A small motor housing rocks through about 2.2° between two aluminium plates each time a landing gear moves. Two of these pieces, one a side, form its axle.
- Housing side: flat faces 12.6 mm apart, each with a reamed 3 mm hole, 2.8 mm deep, that opens into a wire space. Nothing may stick out into that space.
- Plate side: inner faces 12.8 mm apart, each with a blind 4 mm hole, 2.3 mm deep, with a 0.3 mm lead-in.
- The housing must rock freely, without rattling.
- Load: 250 N on each piece, square to its axis.
- Greased, outdoors, about 3,000 cycles.
- Yearly need: 3,000.

The two holes suggest a stepped pin: a shank fixed in the housing and a journal that turns in the plate. I turn it from brass, which runs well in greased aluminium and needs no bush.

The shank is 3.025 mm, a light press fit, and 2.8 mm long, so it ends flush with the wire space. The larger journal makes a shoulder that stops the pressing at the right depth.

The journal is 3.94 mm for 0.06 mm of play and 2.3 mm long, which leaves 0.1 mm to the hole's floor when the housing is centred. After the lead-in and its own chamfer, 1.6 mm bears: 250 / (3.94 × 1.6) = 40 MPa. Bending is worst where the shank leaves the housing: 250 × 1.2 / 2.7 = 110 MPa, well within what brass stands.

The part in FreeCAD (millimetres):

```python
"""Pivot stub. Origin: its shoulder."""

import FreeCAD as App
import Part
from FreeCAD import Vector

EDGE = 0.2  # edge break
LEAD_IN = 0.3
BLIND_DEPTH = 2.3
STUB_D, STUB_PLAY, STUB_SHANK_D, STUB_PRESS, STUB_SHANK_L = 4, 0.06, 3, 0.025, 2.8


def turned(profile):
    """Round piece from the (diameter, z) pairs of its half section, revolved about z."""
    points = [Vector(d / 2, 0, z) for d, z in profile]
    section = Part.Face(Part.makePolygon(points + points[:1]))
    return section.revolve(Vector(0, 0, 0), Vector(0, 0, 1), 360)


def stub_profile():
    shank, journal = STUB_SHANK_D + STUB_PRESS, STUB_D - STUB_PLAY
    return [
        (shank - 2 * EDGE, -STUB_SHANK_L),
        (shank, 2 * EDGE - STUB_SHANK_L),
        (shank, 0),
        (journal, 0),
        (journal, BLIND_DEPTH - LEAD_IN),
        (journal - 2 * LEAD_IN, BLIND_DEPTH),
    ]


stub = turned([(0, -STUB_SHANK_L), *stub_profile(), (0, BLIND_DEPTH)])

result = stub
Part.show(result)
```
